A robot joint drive needs its rear housing, 120 a year. It holds the motor, the rotor's front bearing and one side of the gear's fixed ring. Distances count backward from that ring's rear face.

- Fixed ring: 70 mm outside. Six M3 screws on 64 mm come from the rear, pass through housing and ring, and clamp the ring against the front housing. That one ends 2 mm ahead of the datum and holds an O-ring for this part to close.
- Turning parts of the gear: the flexspline, 50.7 mm across, ends level with the datum. The wave generator's hub, 22.4 mm across, runs on back to the front bearing.
- Front bearing: 27 mm outside, from 3 to 7 mm, pushed back by a wave spring 1 mm high. It must slide.
- Stator: 50 mm outside, its core from 10.5 to 24.5 mm, windings 46 mm across and 4 mm longer at each end. It gives 0.5 N m and has to lose its heat outward.
- End shield: a 50 mm spigot, 1.5 mm long, with its flange, 71 mm across, at 30.5 mm. The six screws' heads bear on that flange.
- A plastic cover snaps on behind, with barbs 0.7 mm high.

Nothing may stand out beyond 80 mm diameter.

All the seats are round and share one axis, so this is a turned part, made from 6061 bar in two chuckings, drilled on the mill and anodised. 6061 conducts the stator's heat well, and the load is little more than clamping.

From the rear, a 50.04 mm bore takes the stator against a shoulder at 10.5 mm and centres the end shield too. Ahead of it the bore is 47.6 mm, which clears the windings. The bearing's seat is 27.01 mm, with a lip in front for the spring. An anodise of 10 µm would narrow it by 0.01 mm, which is all its play, so the seat is plugged in the bath.

The front rim, 76 mm across, reaches 1.9 mm over the fixed ring and centres it. It stops 0.1 mm short of the front housing, so the screws clamp the ring and not the rims, and its face closes the O-ring's room.

Behind, the barrel is 71 mm, which leaves 1.8 mm outside the screw holes. The last 2.5 mm are turned down by 0.9 mm all round. The cover's barbs drop in there and catch on the front of the shield's flange.

The part in CadQuery (millimetres):

```python
"""Motor housing M. Backward is -z, and the fixed ring's rear face, the datum, lies at z = -25."""

import cadquery as cq

CLEAR = {3: 3.4}
SLIP = 0.04
LEAD_IN = 0.4
PILOT_HEIGHT = 2
CATCH_GROOVE = (2.5, 0.9)

flange = 80
roller = 10  # width of the crossed roller bearing
seat = 3  # thickness of the flexspline's seat
spline, spline_circle = 70, 50.8  # circular spline: outside, pitch circle
cup = 14  # length of the set
tie = (3, 64)  # tie screws: size, circle
ball, ball_width = 27, 4  # rotor bearings: outside, width
stator, stack, overhang = 50, 14, 4  # motor: outside, stack, overhang of the windings
barrel = 71  # outside of the motor housing
shield = 1.5  # spigot

# Heights of the faces along the axis, from the output back.
z = {"spline back": PILOT_HEIGHT - roller - seat - cup}
z["front ball"] = z["spline back"] - 2
z["wall"] = z["front ball"] - ball_width
z["stack"] = z["wall"] - 0.5 - overhang
z["stack back"] = z["stack"] - stack
z["shield"] = z["stack back"] - overhang - 0.5
z["barrel end"] = z["shield"] - shield

front, neck, wall, groove = z["spline back"] + 1.9, z["spline back"] - 4, z["spline back"] - 0.8, z["barrel end"] + CATCH_GROOVE[0]

# The turned profile from (diameter, from z, to z) lengths, in order round it.
rings = [
    (flange - 4, front, neck),
    (barrel, neck, groove),
    (barrel - 2 * CATCH_GROOVE[1], groove, z["barrel end"]),
    (stator + SLIP, z["barrel end"], z["stack"]),
    (stator - 2.4, z["stack"], z["wall"]),
    (ball + 0.01, z["wall"], z["front ball"]),
    (ball - 2.4, z["front ball"], wall),
    (spline_circle + 3, wall, z["spline back"]),
    (spline + SLIP / 2, z["spline back"], front),
]
profile = [(d / 2, height) for d, z0, z1 in rings for height in (z0, z1)]

# The square outside corners that are broken: diameter, z.
corners = [
    (flange - 4, front),
    (flange - 4, neck),
    (barrel - 2 * CATCH_GROOVE[1], z["barrel end"]),
    (stator + SLIP, z["barrel end"]),
    (stator - 2.4, z["stack"]),
    (ball + 0.01, z["wall"]),
    (ball - 2.4, z["front ball"]),
    (ball - 2.4, wall),
    (spline + SLIP / 2, front),
]


def is_corner(edge):
    return edge.geomType() == "CIRCLE" and any(
        abs(2 * edge.radius() - d) < 1e-3 and abs(edge.Center().z - height) < 1e-3 for d, height in corners
    )


result = (
    cq.Workplane("XZ")
    .polyline(profile)
    .close()
    .revolve(360, (0, 0, 0), (0, 1, 0))
    .edges()
    .filter(is_corner)
    .chamfer(LEAD_IN)
    .copyWorkplane(cq.Workplane("XY", origin=(0, 0, z["spline back"])))
    .polarArray(tie[1] / 2, 0, 360, 6)
    .hole(CLEAR[tie[0]])
)
```
